A contact bumper hangs across the back of our robot, partly below its steel base plate. Design the bracket that joins the two: a pair at x ±70 mm on each robot, 300 a year.

Take the bumper's flat mounting face as y 0, with y aft, and the base's underside as z 0. The base ends at y -3. The cover's lower edge is at z 0, between y -2.2 and -1, and must stay free; from x -96 to +96 the battery's doorway cuts it away. The bumper spans z -17 to +5 and has one M4 thread for each bracket at z -11, reached from the front. Nothing may hang lower than the bumper, which is 15 mm off the floor.

If the robot backs hard against a wall, each bracket takes 145 N forwards. Expect floor dirt and knocks.

Base and bumper face meet at a right angle, so one bend does the job. I cut the bracket from 2 mm S235, which can be welded under the base and coated with it.

The foot is 28 mm long and lies under the base for 25 mm, enough for a weld along each side. At x 50 to 90 on each side it lies under the doorway, and ends 6 mm short of the cover's edge. The leg drops to z -17, level with the bumper's lower edge, and has a 4.5 mm hole at z -11.

The width of 40 mm sets the strength. With 145 N about 10 mm below the foot, the bend carries 1.45 N m, and 40 × 2² / 6 = 27 mm³ gives 54 MPa, well inside the steel's 235.

CAD program (CadQuery, mm):

```python
"""Bumper bracket."""

import cadquery as cq

SKIRT_Z = 32
SHEET_T = 2
CLEAR = {3: 3.4, 4: 4.5, 5: 5.5, 6: 6.6, 8: 9}  # ISO 273
BUMPER_H = 22
BUMPER_Z = 26
BUMPER_SCREW_Z = 21
BUMPER_BRACKET_W = 40
BUMPER_BRACKET_LINE = [(-28, -SHEET_T / 2), (-SHEET_T / 2, -SHEET_T / 2), (-SHEET_T / 2, BUMPER_Z - BUMPER_H / 2 - SKIRT_Z)]

end_y = BUMPER_BRACKET_LINE[0][0]
end_z = BUMPER_BRACKET_LINE[-1][1]
bend = 2 * SHEET_T  # outer radius of the bend

bracket = (
    cq.Workplane("YZ")
    .moveTo(end_y, 0)
    .lineTo(-bend, 0)
    .tangentArcPoint((0, -bend), relative=False)
    .lineTo(0, end_z)
    .lineTo(-SHEET_T, end_z)
    .lineTo(-SHEET_T, -bend)
    .tangentArcPoint((-bend, -SHEET_T), relative=False)
    .lineTo(end_y, -SHEET_T)
    .close()
    .extrude(BUMPER_BRACKET_W / 2, both=True)
)

bracket = (
    bracket.faces(">Y")
    .workplane(origin=(0, 0, BUMPER_SCREW_Z - SKIRT_Z))
    .hole(CLEAR[4])
)

result = bracket
```
